A collar finishes the top of a prosthetic knee's calf, round the moving knee head. Positions are from the knee axis.

- The knee head, 52 mm wide, swings through it. Its nose reaches 54 mm ahead.
- It sits on the calf shell: in front in a V whose tip is 64 mm down, at the sides on the shell's upper edge.
- Inside, the shell has a ledge on each side: inner edge 38.5 mm from centre, underside 7 mm down, 19 mm ahead, 12 mm long.
- When the wearer kneels, up to 1,130 N can press on its front. Behind it stand the side frames, 30 to 34 mm from centre, and a plumb face 38 mm wide, 54.7 mm ahead, from 1 mm above the axis to 14 mm down. The frames' fronts lean 8°: they are 37 mm ahead at the top, 3 mm above the axis, and 40 mm ahead at the bottom, 17 mm down.
- Below the plumb face is the battery's case, 51 mm wide, which leans alike. The top edge of its crowned front is 60 mm ahead and 13 mm down.
- The workshop must get it off without tools.
- Outdoors, −10 to 40 °C. Yearly need: 100. No moulds.

Removal without tools calls for snaps, and PA12 bends often enough for that. Sintering forms hooks and undercuts without a mould; the collar is then painted black.

The wall is 3 mm, and 3.9 mm in the flat front. The opening is 54.4 mm wide, which leaves 1.2 mm on each side of the head, and its front edge stands 1 mm ahead of the nose. A round scoop lowers the front edge in the middle.

Beside the scoop the front lip is solid, not hollow. It ends 0.3 mm from the plumb face and the side frames behind, so in kneeling it closes that gap and passes the load on instead of bending. The solid part ends 13 mm below the axis, and over the middle 27 mm the scoop cuts it away. From there down to the V there is only the wall, 3 to 3.9 mm thick and 1 mm or more ahead of the battery's case, and a load there bends it toward the case. Whether the collar bears the full 1,130 N, on the lip and on this wall, is to be tested.

A tongue 16 mm wide goes behind the shell at the V. Two hooks, 10 mm wide and 2 mm thick, catch 0.8 mm under the ledges and let go when the shell's cheeks are spread. The collar rests on its sides, with play in the V, so the two seats don't fight.

CAD program (CadQuery, mm):

```python
"""Collar. The knee axis lies at y = 28, z = 490; -y is ahead and z is up."""

import math
import cadquery as cq

KNEE_Y, KNEE_Z = 28, 490
LEAN = 8  # of the side frames and the battery's case, which reach further ahead lower down
SLIDE_OFFSET = 6  # the leaning parts are measured from a line this far behind the knee axis
LEG = [
    (160, 28, -35, 37, 1, 1.9, 2.2),
    (190, 28, -33, 37, 1, 1.8, 2.2),
    (220, 31, -34, 43, 5, 1.9, 2.2),
    (250, 38, -36, 55, 7, 2.0, 2.2),
    (278, 43, -37, 67, 11, 2.0, 2.2),
    (322, 52, -41, 78, 17, 1.9, 2.3),
    (357, 56, -44, 80, 19, 1.8, 2.3),
    (392, 57, -47, 74, 20, 1.8, 2.4),
    (427, 54, -48, 68, 20, 1.8, 2.6),
    (460, 49, -45, 67, 21, 1.9, 2.7),
    (478, 46, -40, 66, 22, 2.0, 2.8),
    (493, 44, -33, 66, 22, 2.2, 2.8),
    (504, 37, -26, 60, 19, 2.4, 2.6),
    (514, 29, -17, 44, 12, 2.8, 2.4),
]
RIDGE, RIDGE_ANGLE = 1.6, 30  # the crest down the front of the shin: its height, and where it runs out
WALL = 2
COLLAR_WALL = 3
COLLAR_PROUD = 0.4
GAP = 0.3  # between printed pieces
COLLAR_V = [(-27, 476), (-20, 451), (-11, 434), (0, 426), (11, 434), (20, 451), (27, 476)]  # x, z
COLLAR_SIDE = [(-50, 455), (-31, 474), (-17, 484), (5, 491), (35, 493), (80, 492)]  # y, z
FACET = [(-49, 430), (-26, 516)]  # flat front of the collar: y, z
OPENING_HALF, OPENING_FRONT, OPENING_R = 27.2, -27, 8
SCOOP_Z, SCOOP_R = 473, 25  # round lower edge of the opening
TONGUE_W, TONGUE_Z, TONGUE_H, TONGUE_GAP = 16, 421, 16, 1.6  # collar's tongue behind the tip of the V
HOOK_X, HOOK_Y, HOOK_Z, HOOK_W, HOOK_T, BARB = 38.5, 9, 483, 10, 2, 0.8  # the hooks let go when the shell's cheeks are spread
STEADY_Y, STEADY_Z, STEADY_W = -7.5, 489, 5  # pads that steady the collar beside the side frames
BUTTON_Z = 452
HEAD_TOP = 19
FRAME_OUT = 34
BAR_Y = -33
BAR_W = 20
BATTERY_L = 76
BATTERY_Z = -62
BATTERY_PLAY = 0.5
CASE_WALL = 2.5
SIDES = (1, -1)
FAR = 600


def sin(degrees):
    return math.sin(math.radians(degrees))


def cos(degrees):
    return math.cos(math.radians(degrees))


CASE_L = BATTERY_L + 2 * (BATTERY_PLAY + CASE_WALL)
HORN_Y = BAR_Y - BAR_W / 2


def row_at(rows, z, wall=0):
    """The row at height z, on curves that pass through the given rows without overshoot, moved in by wall."""
    rates = [[(v - u) / (b[0] - a[0]) for u, v in zip(a, b)] for a, b in zip(rows, rows[1:])]
    slopes = [rates[0], *([2 * p * q / (p + q) if p * q > 0 else 0 for p, q in zip(a, b)] for a, b in zip(rates, rates[1:])), rates[-1]]
    k = max(i for i in range(len(rates)) if i == 0 or rows[i][0] <= z)
    step = rows[k + 1][0] - rows[k][0]
    t = (z - rows[k][0]) / step
    ends = list(zip(rows[k], rows[k + 1], slopes[k], slopes[k + 1]))
    row = [a + (b - a) * t * t * (3 - 2 * t) + step * t * (1 - t) * ((1 - t) * p - t * q) for a, b, p, q in ends]
    for column, inward in ((1, -1), (2, 1), (3, -1)):
        a, b, p, q = ends[column]
        slope = 6 * t * (1 - t) * (b - a) / step + (1 - t) * (1 - 3 * t) * p + t * (3 * t - 2) * q
        row[column] += inward * wall * math.hypot(1, slope)
    return row


def section_at(rows, z, wall=0, ridge=0):
    """A level section: two half superellipses that meet at the widest line, with a ridge in front."""
    _, half, front, rear, widest, full_front, full_rear = row_at(rows, z, wall)
    angles, points = sorted([*range(0, 360, 15), *(174, 186) * bool(ridge)]), []
    for angle in angles:
        depth, power = (rear - widest, full_rear) if cos(angle) > 0 else (widest - front, full_front)
        reach = (abs(sin(angle)) ** power + abs(cos(angle)) ** power) ** (-1 / power)
        crest = ridge * max(0, 1 - abs(angle - 180) / RIDGE_ANGLE) ** 3
        points.append(cq.Vector(-half * reach * sin(angle), widest + depth * reach * cos(angle) - crest, z))
    edge = cq.Edge.makeSpline(points, periodic=True, parameters=[angle / 15 for angle in (*angles, 360)])
    return cq.Wire.assembleEdges([edge])


def lofted(rows, wall, ridge=0):
    """The body through the rows; its sections lie closer toward both ends."""
    low, high = rows[0][0] - wall / 4, rows[-1][0] + wall / 4  # a room runs out past both ends
    sections = [section_at(rows, low + (high - low) * (1 - cos(angle)) / 2, wall, ridge) for angle in range(0, 181, 6)]
    return cq.Workplane(obj=cq.Solid.makeLoft(sections))


def leg(wall=0):
    return lofted(LEG, wall, RIDGE)


def above(curve, lift=0, limit=FAR):
    """All that lies above a curve in the side view."""
    points = [(y, z + lift) for y, z in curve]
    return (
        cq.Workplane("YZ")
        .moveTo(*points[0])
        .spline(points[1:], includeCurrent=True)
        .lineTo(points[-1][0], limit)
        .lineTo(points[0][0], limit)
        .close()
        .extrude(FAR / 4, both=True)
    )


def collar_zone(lift=0, v_lift=0):
    """What the collar takes of the leg: its top and the V in front."""
    points = [(x, z + v_lift) for x, z in COLLAR_V]
    return (
        cq.Workplane("XZ")
        .moveTo(*points[0])
        .spline(points[1:], includeCurrent=True)
        .lineTo(points[-1][0], KNEE_Z + HEAD_TOP)
        .lineTo(points[0][0], KNEE_Z + HEAD_TOP)
        .close()
        .extrude(FAR / 10)
        .union(above(COLLAR_SIDE, lift))
    )


def facet_zone(wall=0):
    """All that lies ahead of the collar's flat front."""
    (y0, z0), (y1, z1) = FACET
    return (
        cq.Workplane("YZ")
        .polyline([(y0 + wall, z0), (y1 + wall, z1), (y0 - 10, z1), (y0 - 10, z0)])
        .close()
        .extrude(FAR / 4, both=True)
    )


# for kneeling, the lip is solid back to the side frames and the plumb face, down to the top of the battery's case
lip = (
    cq.Workplane()
    .box(FAR, FAR, FAR, centered=(True, False, False))
    .translate((0, SLIDE_OFFSET + HORN_Y - GAP - FAR, BATTERY_Z + CASE_L / 2 + GAP))
    .rotate((0, 0, 0), (1, 0, 0), -LEAN)
    .translate((0, KNEE_Y, KNEE_Z))
)
top = cq.Workplane(origin=(0, 0, LEG[-1][0] - COLLAR_WALL)).box(FAR, FAR, FAR, centered=(True, True, False))
room = leg(COLLAR_WALL - COLLAR_PROUD).cut(facet_zone(COLLAR_WALL + 1)).cut(top).cut(lip)

# a tongue behind the V, and a snap hook and a pad at each side
tongue_y = row_at(LEG, TONGUE_Z, WALL)[2] + TONGUE_GAP
tip_z = min(z for _, z in COLLAR_V)
tongue = cq.Workplane(origin=(0, tongue_y + 1, TONGUE_Z)).box(TONGUE_W, 2, TONGUE_H, centered=(True, True, False))
bridge = cq.Workplane(origin=(0, tongue_y - TONGUE_GAP / 2, tip_z + 4)).box(
    TONGUE_W / 2, 2 * TONGUE_GAP, TONGUE_Z + TONGUE_H - tip_z - 5, centered=(True, True, False)
)
face, under = HOOK_X - GAP, HOOK_Z - GAP
barb = [(face - 0.5, under - 4.5), (HOOK_X + BARB, under - 1), (HOOK_X + BARB, under), (face, under)]
hooks = (
    cq.Workplane("XZ", origin=(0, HOOK_Y, 0))
    .polyline([(face - HOOK_T, under - 4.5), *barb, (face, under + 20), (face - HOOK_T, under + 20)])
    .close()
    .extrude(HOOK_W / 2, both=True)
    .mirror("YZ", union=True)
)
pads = (
    cq.Workplane(origin=(0, 0, STEADY_Z))
    .pushPoints([(side * (FRAME_OUT + GAP + STEADY_W / 2), STEADY_Y) for side in SIDES])
    .box(STEADY_W, STEADY_W + 1, 22, centered=(True, True, False))
)
catches = tongue.union(bridge).union(hooks).union(pads).intersect(leg(WALL / 2))

# the knee head swings through this opening
opening = (
    cq.Workplane(origin=(0, OPENING_FRONT, BUTTON_Z))
    .box(2 * OPENING_HALF, FAR, FAR, centered=(True, False, False))
    .edges("|Z")
    .fillet(OPENING_R)
)
scoop = cq.Workplane("XZ", origin=(0, 0, SCOOP_Z + SCOOP_R)).circle(SCOOP_R).extrude(FAR)
collar = (
    leg(-COLLAR_PROUD)
    .cut(facet_zone())
    .cut(opening)
    .cut(scoop)
    .cut(room)
    .intersect(collar_zone(0.05, 0.8))  # it sits on its sides, with play in the V
    .union(catches)
)

result = collar
```
